The end segment of a patient's thumb, 24 mm long and 19 mm wide, is bent through 60° by a link. This cuff passes the force to it. Datum: the end joint's axis in the thumb's middle; mm forward, up, sideways.

- The cuff behind holds a fork, its inner faces 11.6 to either side. Fixed 2.05 mm pins reach in to 10.0.
- The link, 1.5 thick, runs 12.9–14.4 to the left. Its pin, with a 1.8 mm knurled shank, stands 16 forward and 6 up.
- Against overstretching, a stop on the cuff behind stands over the joint, 14–16 up, from 1.3 left to 4.7 right.
- A strap 14 wide and 0.6 thick is fixed on the left.
- Torque about the joint: up to 0.43 N·m bending and 0.36 N·m straightening.
- The cuff must go on from above, next to skin. One a device, 30 a year.

I use a half ring of PA12, 10 mm in inside radius with a 1.3 mm wall, from 3 to 24 mm forward. It goes 20° below the axis on each side to steady the thumb, and is open underneath. Its rear skirts are cut back at 30°, half the joint's range, to leave room for flesh when it bends. All the ring's inner edges are rounded to 0.8 mm towards the skin, the skirts' lower and cut-back ones too. Left square, the lower ones would stand 18.8 mm apart where the 19 mm thumb goes in; rounded, they leave it 2 × 9.6 = 19.2 mm. The skirts' corners are rounded to 1.5 mm, so that one smooth edge runs all round the inside. Powder printing makes ring, eyes and lugs in one, and the eyes are reamed afterwards.

The eyes lie 10.1 to 11.4 mm out with 2.1 mm holes, 0.2 mm inside the fork. On the left a 6.4 mm lug reaches 12.8, just short of the link, with a 1.7 mm hole that grips the knurled shank. A second lug leans back over the crown to meet the stop.

The strap is sewn round a bar below the left skirt. Straightening loads it with 0.36 N·m / 15 mm = 24 N, half of it on each side. The tab is 3 mm thick, from 10 to 13 mm out, where it stays below the link. The bar's middle lies 11.5 mm out and 6.2 mm down, and the thumb's underside only 9.5 mm down. So the taut strap leaves the bar about 20° below the level, and 12 N down brings 12 N / tan 20° = 33 N inward. Over a 14.4 mm slot that bends the 2.4 × 3 mm bar to 7.5 MPa one way and 16.5 MPa the other: 24 MPa at its corners, half the 48 MPa that PA12 bears. A bar only as thick as the ring's wall, 1.3 mm, would bear 97 MPa, and break.

CAD program (build123d, mm):

```python
"""Thumb distal cuff."""

import math
from build123d import *

PIN = 2.05  # link pins
PIN_RUN = 2.1
THUMB_PIN = 6.95
SHANK = {PIN: 1.8, THUMB_PIN: 6.65}  # of a shoulder pin: knurled, it still passes the link's eye
SHANK_HOLE = {d: round(shank - 0.1, 2) for d, shank in SHANK.items()}  # in nylon
PLAY, PRINT_PLAY = 0.1, 0.2  # a side: between the faces of a pivot, and where they are printed
TAPE = 0.6
THUMB_TIP_RANGE = 60
IDLER_W = 4.7
DRUM_W = 5.8
GUIDE_AXLE_L = 15
CRANK_W = 7.2
DRUM_Z = CRANK_W / 2 + PLAY
CHEEK_IN = DRUM_Z + IDLER_W + PLAY
CHEEK_T = 1.8
CHEEK_OUT = CHEEK_IN + CHEEK_T
COLLAR_W = 3.2
ROD_Z = DRUM_Z + DRUM_W + PLAY + COLLAR_W + PLAY  # inner face of the link
THUMB_DISTAL_L = 24
HINGE_R, HINGE_L, HINGE_T = 2.6, 7, 1.4  # side pivots of the end joints
THUMB_PIVOT = Vector(16, 6)
LUG_R = 3.2
THUMB_R = 10
CUFF_WALL = 1.3
CUFF_SKIRT = 20
CUFF_EDGE = 0.8  # toward the skin
CUFF_CORNER = 1.5  # of the skirts; more than the edge, which then runs smoothly round them
JOINT_GAP = 3  # every shell ends so far from a joint
MIDDLE_STOP = (14, 16)
STOP_W = 6
STOP_T = 3
THUMB_STRAP = (8, 22)
TAB_SLOT = (4, 5)
TAB_END = 7.4
TAB_SIDE = 1.7
TAB_T = 3  # the taut strap pulls its bar inward


def heading(a, b):
    return math.degrees(math.atan2(b.Y - a.Y, b.X - a.X))


def bar(a, b, width):
    """A round-ended bar from a to b, in the sketch that is being drawn."""
    a, b = Vector(a), Vector(b)
    with Locations((a + b) / 2):
        SlotCenterToCenter((b - a).length, width, rotation=heading(a, b))


def outline(*points, mode=Mode.ADD):
    """A polygon in the sketch that is being drawn, whichever way round its corners are given."""
    points = [(p.X, p.Y) for p in map(Vector, points)]
    area = sum(a[0] * b[1] - a[1] * b[0] for a, b in zip(points, points[1:] + points[:1]))
    Polygon(*(points if area > 0 else points[::-1]), align=None, mode=mode)


def bore(start, way, d, depth, mode=Mode.SUBTRACT):
    """A round hole (or boss) from a point, in the part that is being built."""
    with Locations(Plane(origin=start, z_dir=way)):
        Cylinder(d / 2, depth, align=(Align.CENTER, Align.CENTER, Align.MIN), mode=mode)


X = Vector(1, 0, 0)
Z = Vector(0, 0, 1)


def cuff_shell(radius, rear, front):
    """The half ring that lies on a phalanx, along X."""
    arc = 90 + CUFF_SKIRT
    with BuildPart() as shell:
        with BuildSketch(Plane.XY.rotated((-arc, 0, 0))) as wall:
            with Locations((rear, radius)):
                Rectangle(front - rear, CUFF_WALL, align=Align.MIN)
        revolve(axis=Axis.X, revolution_arc=2 * arc)
    return shell.part


def joint_end(radius, x, way, joint_range):
    """Cuts a cuff's skirts back by half the range of the joint at x, so that 4.6 mm or more stay between two shells when it is bent."""
    far, edge = 2 * radius, x + way * JOINT_GAP
    with BuildSketch() as wedge:
        outline((x, 0), (edge, 0), (edge + way * far * math.tan(math.radians(joint_range / 2)), -far), (x, -far))
    extrude(wedge.sketch, amount=far, both=True, mode=Mode.SUBTRACT)


def stop_lug(radius, x, way, foot, stop, z=0):
    """A lug that leans from a cuff's crown to the joint at x, and meets the next cuff there between the heights of stop. Its foot ends so far from the joint."""
    crown, (low, high), toe = radius + CUFF_WALL, stop, JOINT_GAP + PRINT_PLAY
    with BuildPart() as lug:
        with BuildSketch(Plane.XY.offset(z)):
            outline(*[(x + way * back, y) for back, y in ((0, low), (toe, crown + PRINT_PLAY), (toe, radius / 2), (foot, radius / 2), (foot, crown + TAPE), (STOP_T, high), (0, high))])
        extrude(amount=STOP_W / 2, both=True)
        bore((x, 0, 0), X * way, 2 * radius + CUFF_WALL, foot)
    return lug.part


STOP_Z = GUIDE_AXLE_L - CHEEK_OUT - STOP_W / 2  # middle of the stop on the cuff behind, to the right


def inner_hinge(radius):
    """Adds the eyes that an end cuff of that radius swings by."""
    for way in (-1, 1):
        with BuildSketch(Plane.XY.offset(way * (radius + PLAY))) as arm:
            bar((0, 0), (HINGE_L - HINGE_R, HINGE_T), 2 * HINGE_R)
        extrude(arm.sketch, amount=way * (HINGE_T - PLAY))
        bore((0, 0, 0), Z * way, PIN_RUN, radius + HINGE_T)


def strap_tab(radius, span):
    """Adds the slotted tab, under a cuff's left skirt, whose bar the strap is sewn round."""
    with BuildSketch(Plane.XY.offset(-radius)) as tab:
        with Locations((sum(span) / 2, -1)):
            RectangleRounded(span[1] - span[0] + 2 * TAB_SIDE, TAB_END - 1, 1, align=(Align.CENTER, Align.MAX))
        with Locations((sum(span) / 2, -sum(TAB_SLOT) / 2)):
            Rectangle(span[1] - span[0] + 2 * PRINT_PLAY, TAB_SLOT[1] - TAB_SLOT[0], mode=Mode.SUBTRACT)
    extrude(tab.sketch, amount=-TAB_T)


with BuildPart() as ring:
    add(cuff_shell(THUMB_R, JOINT_GAP, THUMB_DISTAL_L))
    joint_end(THUMB_R, 0, 1, THUMB_TIP_RANGE)
    fillet(ring.edges().filter_by(lambda e: e.length < 2 * CUFF_WALL), CUFF_CORNER)  # the short edges across the wall
    fillet(ring.edges().filter_by(lambda e: math.isclose(math.hypot((e @ 0.5).Y, (e @ 0.5).Z), THUMB_R, abs_tol=0.01)), CUFF_EDGE)  # all round the inside

with BuildPart() as cuff:
    bore(THUMB_PIVOT, -Z, 2 * LUG_R, ROD_Z - PLAY, Mode.ADD)  # the link lies on the side away from the fingers
    bore((0, 0, 0), X, 2 * THUMB_R + CUFF_WALL, THUMB_DISTAL_L)  # the lug begins within the ring's wall
    add(ring.part)
    strap_tab(THUMB_R, THUMB_STRAP)
    add(stop_lug(THUMB_R, 0, 1, THUMB_STRAP[0] - PRINT_PLAY, MIDDLE_STOP, STOP_Z))
    bore(THUMB_PIVOT, -Z, SHANK_HOLE[PIN], ROD_Z)
    inner_hinge(THUMB_R)

result = cuff.part
```
